In a heated wafer chuck, the chuck top (202 mm across) must be kept electrically apart from the guard plate below it (190 mm across), with 12 mm between their flat faces. Up to 500 V may stand on the chuck top. The heater sits under the guard plate, so up to 480 W must pass upward through this part, at 150 °C, with no more than about 10 K lost. Four screws in insulating sleeves, 7.9 mm across, pass through at radius 86, at 15° and every 90° on; together they clamp with 800 N. A sensor's cap, 4.8 mm across, passes 12 mm from the centre at 0°. The sleeves centre the chuck top. Sixty chucks are built a year.

It must insulate and yet conduct heat. Alumina does both: at about 25 W/mK, 480 W through 12 mm and the guard plate's 28,350 mm² costs 8 K. Machinable ceramic, at about 1.5 W/mK, would cost 135 K.

The disc is pressed, machined while green, fired, then ground flat and parallel on both faces, since the chuck top lies on it.

Firing shrinks the disc, and the shrinkage scatters. One per cent at radius 86 is 0.86 mm. The hole's own radius may shrink by 0.05 mm more, and at 150 °C the aluminium plates carry the sleeves 0.19 mm further out than the ceramic grows. Together this takes 1.10 mm. Holes of 10 mm would leave 1.05 mm round each sleeve, 0.05 mm too little. The screw holes are therefore 10.5 mm, which leaves 1.3 mm and needs no drilling of hard ceramic. The sensor's hole is 8 mm.

At its full 204 mm, and centred, the disc stands out beyond both plates. At the rim a surface current must go 1 mm out, 12 down and 7 back, about 20 mm in all. A disc that is one per cent small, or lies to one side in its play round the sleeves, loses the 1 mm, and the way is then about 17 mm; in the holes its way is 12 mm. The edges are chamfered 0.8 mm against chipping.

CAD program (OpenSCAD, mm):

```openscad
// Top insulator. Fired with stock on both faces, which are then ground; the holes have room for the scatter of its shrinkage, and for the plates' greater growth in the heat.

$fn = 360;
eps = 0.01;

function polar(r, angle) = [r * cos(angle), r * sin(angle)];

CHUCK_D = 202;
INSULATOR_T = 12;
STACK_SCREWS = [for (angle = [15:90:285]) polar(86, angle)];
SLEEVE_D = 8;
SENSOR_AT = [12, 0];

stock = 0;

// Disc from z = low to high, with both rims chamfered by edge.
module disc(d, low, high, edge) {
    rotate_extrude()
        polygon([
            [0, low],
            [d / 2 - edge, low],
            [d / 2, low + edge],
            [d / 2, high - edge],
            [d / 2 - edge, high],
            [0, high]
        ]);
}

// Through holes at the given points.
module drill(points, d) {
    for (p = points)
        translate([p.x, p.y, -stock - eps])
            cylinder(d = d, h = INSULATOR_T + 2 * stock + 2 * eps);
}

difference() {
    disc(CHUCK_D + 2, -stock, INSULATOR_T + stock, edge = 0.8 + stock);
    drill(STACK_SCREWS, SLEEVE_D + 2.5);
    drill([SENSOR_AT], SLEEVE_D);
}
```
